- This part closes the top of a 1U rack unit that holds live mains parts, and comes off for service.
- Datum: x from the middle, y from the front panel's back face, z from the tray's underside.
- The tray is 435.3 mm wide, 42.2 mm high and 385 mm long. Its side walls end at z = 41.2; only the front and rear flanges, within x = ±216.35, reach the full height.
- M3 threads in its top flanges: x = −160, 0 and 160, at y = 6.5 and 378.5.
- M3 threads in each side wall: y = 22.5, 192.5 and 362.5, at z = 35.
- Air slots in the side walls reach up to z = 27.5 and must stay open.
- The rack leaves 450 mm between its rails, and the next unit may start at z = 44.4. Nothing may stand proud of the top.
- Tray and panel carry 0.07 mm of powder.
- Indoor air up to 40 °C; it must be earthed. The lead for this is 130 mm long, starts from a stud on the tray's floor at x = −165, y = 345, and ends in a 6.3 mm flag receptacle.
- Yearly need: 2,000.

A lid with two folded skirts meets both rows of side threads and needs only two bends. It is laser cut from 1 mm DC01, folded, and powder coated once a bought 6.3 mm earth tab is welded under it. The tab's blade hangs down at x = −125, y = 325, within the lead's reach and clear of the mains parts. The top lies at 43.2 mm and the width is 438 mm, inside the rack's limits.

The skirts are 14 mm deep. Their hems end at z = 29.2, which leaves 5.8 mm of sheet below the side screws' centres and stays 1.7 mm above the air slots. Each skirt stands 0.35 mm off the tray, room for both coats and the scatter of the bends. The front edge starts 0.5 mm behind the panel so that the coats don't touch.

All twelve screw holes are countersunk 5.9 mm wide, down to a 4.6 mm hole. An ordinary M3 countersunk head is about 1.65 mm deep and would strike the nut under a 1 mm sheet. These suit an undercut head 1 mm high, which ends flush on both faces. The countersinks and the earth tab's blade stay free of powder; a coat on the blade would insulate the earth lead from the cover and leave only the screws to earth it.

The model, in OpenSCAD:

```openscad
// Cover.

$fn = 96;

COUNTERSINK_D = 5.9;
COUNTERSINK_HOLE = 4.6;
BODY_W = 438;
BODY_H = 43.2;
DEPTH = 385;
SHEET = 1;
BEND_R = 1;
SKIRT_H = 14;
COVER_SEAM = 0.5;  // between panel and cover: room for both coats
TOP_SCREW_PITCH = 160;
TOP_SCREW_IN = 6.5;
TOP_SCREWS = [for (y = [TOP_SCREW_IN, DEPTH - TOP_SCREW_IN], k = [-1, 0, 1]) [k * TOP_SCREW_PITCH, y]];
SIDE_SCREW_PITCH = 170;
SIDE_SCREW_Z = 35;
SIDE_SCREWS = [for (side = [-1, 1], k = [-1, 0, 1]) [side, DEPTH / 2 + k * SIDE_SCREW_PITCH]];

hem = BODY_H - SKIRT_H;
eps = 0.01;

// A place whose z points left (-1) or right (1).
module to_side(side, x, y, z) {
    translate([x, y, z]) rotate([0, side * 90, 0]) children();
}

// A block from bottom to top, with its two top corners rounded.
module arch(width, bottom, top, radius) {
    hull() {
        translate([-width / 2, bottom]) square([width, top - radius - bottom]);
        for (side = [-1, 1])
            translate([side * (width / 2 - radius), top - radius]) circle(radius);
    }
}

// The section of the sheet, bent square at both top corners.
module folded() {
    difference() {
        arch(BODY_W, hem, BODY_H, BEND_R + SHEET);
        arch(BODY_W - 2 * SHEET, hem - eps, BODY_H - SHEET, BEND_R);
    }
}

// A 90 degree countersunk hole, down from z = 0 through the sheet.
module countersink_hole() {
    r = COUNTERSINK_HOLE / 2;
    sink_r = COUNTERSINK_D / 2;
    rotate_extrude()
        polygon([
            [0, -SHEET - eps],
            [r, -SHEET - eps],
            [r, r - sink_r],
            [sink_r + eps, eps],
            [0, eps]
        ]);
}

module cover_screws() {
    for (p = TOP_SCREWS)
        translate([p[0], p[1], BODY_H]) children();
    for (s = SIDE_SCREWS)
        to_side(s[0], s[0] * BODY_W / 2, s[1], SIDE_SCREW_Z) children();
}

module cover() {
    difference() {
        translate([0, DEPTH, 0])
            rotate([90, 0, 0])
                linear_extrude(DEPTH - COVER_SEAM) folded();
        cover_screws() countersink_hole();
    }
}

cover();
```
